This part stands beside a tracked robot's hull and carries the track's wheels. The datum is the drive axle; distances run forward and up.

- Drive housing: a 43 mm nose at the datum, with four M5 screws on a 70 mm circle, at 0°, 90°, 180° and 270°.
- Hull spacers, M6: at (-46, 56), (16, 56), (210, 56), (466, 56), (0, -52), (222, -44) and (338, -44).
- Road wheel axles, 10 mm pilots: 165, 280 and 395 forward, 64 down.
- Idler axle, 14 mm pilot: at (560, 0), and it must slide 8 mm each way.
- Belt tensioner, two M4 screws: at (527, ±11).

The spacers end 23 mm from the hull, and the belt's guide horns pass 32.5 mm from it. On a stair edge one road wheel may take 230 N, 72 mm from the hull. Mud and water get everywhere. 240 a year; mass matters.

All the interfaces lie in one plane, so a flat plate does the job, and laser cutting makes outline, holes and windows in one setting without tooling. I use 4 mm 7075-T6, anodised. It fills 23 to 27 mm from the hull and leaves 5.5 mm to the guide horns.

The outline follows the spacers and axles. Four windows turn what lies between them into a truss: metal stays on the lines from the road wheels up to the hull spacers, where the load goes, and the rest is cut away for mass. Their corners are rounded by 4 to 6 mm to keep cracks from starting.

The drive housing's nose gets a 43.3 mm hole and each road axle 10.3 mm. The idler's hole is a slot 14.3 mm wide with 16 mm between its end centres, which gives the 8 mm each way.

CAD program (CadQuery, mm):

```python
"""Side frame. A truss between the hull's spacers and the wheels' axles.

X runs forward and Y up; the origin is 130 mm below the drive axle, so the brief's datum is at (0, 130).
"""

import cadquery as cq

CLEARANCE = {2.5: 2.9, 3: 3.4, 4: 4.5, 5: 5.5, 6: 6.6, 8: 9}
AXLE_Z = 130
WHEELBASE = 560
TOOTH_H = 6
SPROCKET_R = 110
ROAD_D = 80
ROAD_Y = (165, 280, 395)
ROAD_Z = AXLE_Z - SPROCKET_R + TOOTH_H + ROAD_D / 2
FRAME_T = 4
UPPER_SPACERS = [(y, 186) for y in (-46, 16, 210, 466)]
LOWER_SPACERS = [(0, 78), (222, 86), (338, 86)]
IDLER_TRAVEL = 8
JACK_Y = 527
JACK_SCREWS = 11
DRIVE_CIRCLE = 70
DRIVE_NOSE = 43


def outline(*corners):
    """A polygonal plate as thick as the frame; the third number rounds that corner."""
    sketch = cq.Sketch().polygon([c[:2] for c in corners + corners[:1]])
    for x, y, radius in corners:
        sketch = sketch.vertices(cq.selectors.NearestToPointSelector((x, y, 0))).fillet(radius).reset()
    return cq.Workplane("XY").placeSketch(sketch).extrude(FRAME_T)


a, *_, c = UPPER_SPACERS
frame = (
    outline((a[0] - 11, a[1] + 11, 10), (c[0] + 5, c[1] + 11, 20), (WHEELBASE + 26, AXLE_Z + 22, 12), (WHEELBASE + 26, AXLE_Z - 18, 12),
            (ROAD_Y[2] + 5, ROAD_Z - 15, 20), (ROAD_Y[0] - 5, ROAD_Z - 15, 20), (-20, 66, 16), (-44, AXLE_Z - 20, 20))
    .cut(outline((46, 183, 5), (186, 183, 5), (144, 70, 6), (46, 76, 6)))
    .cut(outline((208, 174, 4), (268, 100, 4), (178, 100, 4)))
    .cut(outline((226, 183, 4), (438, 183, 4), (370, 100, 6), (292, 100, 6)))
    .cut(outline((462, 174, 6), (508, 152, 5), (508, 112, 5), (404, 78, 5), (386, 90, 5)))
)
frame = (
    frame.faces(">Z").workplane(origin=(0, AXLE_Z, 0))
    .hole(DRIVE_NOSE + 0.3)
    .polarArray(DRIVE_CIRCLE / 2, 0, 360, 4).hole(CLEARANCE[5])
)
frame = (
    frame.faces(">Z").workplane(origin=(0, 0, 0))
    .pushPoints([(WHEELBASE, AXLE_Z)]).slot2D(2 * IDLER_TRAVEL + 14.3, 14.3).cutThruAll()
    .pushPoints(UPPER_SPACERS + LOWER_SPACERS).hole(CLEARANCE[6])
    .pushPoints([(y, ROAD_Z) for y in ROAD_Y]).hole(10.3)
    .pushPoints([(JACK_Y, AXLE_Z + s * JACK_SCREWS) for s in (1, -1)]).hole(CLEARANCE[4])
)

result = frame
```
